A delivery robot's plastic base covers are fixed to its steel chassis plates at fourteen points, and this part makes each connection. Take as datum the line where the cover's inner face meets the top of the chassis plate. The 3 mm cover rises from there, leaning 1 degree inwards, and its M3 screw comes in square to it, 19 mm up. The plate offers two M4 threads, 14 mm apart and 19 mm inboard.

Each point carries a few newtons of cover weight and service handling. Technicians take the covers off often, on site, and reach the M3 screw only from outside. Floors are mopped, so expect damp. We need 14,000 a year.

The cover screw can only be reached from outside, so the thread has to be in the bracket. I make it an angle of 3 mm S235, laser-cut, bent once and zinc plated against the damp. Three millimetres give M3 six turns of thread, which stands repeated removal without a loose nut.

The upright leans back by 1 degree, so it lies flat on the cover instead of touching along one edge. It is 28 mm high, which leaves 9 mm above the screw.

The foot is 26 mm long and 28 mm wide. Its two 4.5 mm holes are 19 mm in from the wall, well clear of the bend with its 3 mm inside radius, so the M4 heads sit on flat metal. Two screws stop the bracket from turning while the cover screw is driven. The M3 thread is tapped in a jig.

The part in build123d (millimetres):

```python
"""Shell bracket."""

import math
from build123d import *

SIDES = (-1, 1)
CLEAR = {3: 3.4, 4: 4.5, 5: 5.5, 6: 6.6, 8: 9}  # clearance holes for metric screws
DRAFT = 1
LEAN = math.tan(math.radians(DRAFT))
BASE_Z = 25
SHELL_SCREW_Z = 50
PLATE_T = 6
PLATE_TOP = BASE_Z + PLATE_T
CLIP_T, CLIP_W, CLIP_FOOT, CLIP_H, CLIP_SCREWS = 3, 28, 26, 28, [(-7, -19), (7, -19)]  # brackets for the base shells


def bent(points, t, r):
    """Section of a strip t thick, folded along this centre line with the inside radius r."""
    ways = [(Vector(b) - Vector(a)).normalized() for a, b in zip(points, points[1:])]
    normals = [Vector(-w.Y, w.X) for w in ways]
    mitres = [normals[0], *[(a + b) / (1 + a.dot(b)) for a, b in zip(normals, normals[1:])], normals[-1]]
    right, left = ([Vector(p) + m * s * t / 2 for p, m in zip(points, mitres)] for s in SIDES)
    face = Face(Wire.make_polygon(right + left[::-1]))
    for k, (a, b) in enumerate(zip(ways, ways[1:]), 1):
        inner, outer = (left, right) if a.cross(b).Z > 0 else (right, left)
        for corner, radius in ((inner[k], r), (outer[k], r + t)):
            face = face.fillet_2d(radius, [face.vertices().sort_by_distance(corner)[0]])
    return face


def facing(origin, z_dir, x_dir=None):
    return Plane(origin=origin, x_dir=x_dir, z_dir=z_dir).location


CLIP_HOLE = Rot(DRAFT, 0, 0) * facing((0, 0, SHELL_SCREW_Z - PLATE_TOP), (0, 1, 0))

t = CLIP_T
with BuildPart() as bracket:
    with BuildSketch(Plane.YZ):
        add(bent([(-CLIP_FOOT, t / 2), (-t / 2 - LEAN * t / 2, t / 2), (-t / 2 - LEAN * CLIP_H, CLIP_H)], t, t))
    extrude(amount=CLIP_W / 2, both=True)
    with Locations(*CLIP_SCREWS):
        Hole(CLEAR[4] / 2)
    with Locations(CLIP_HOLE):
        Hole(3 / 2)

result = bracket.part
```
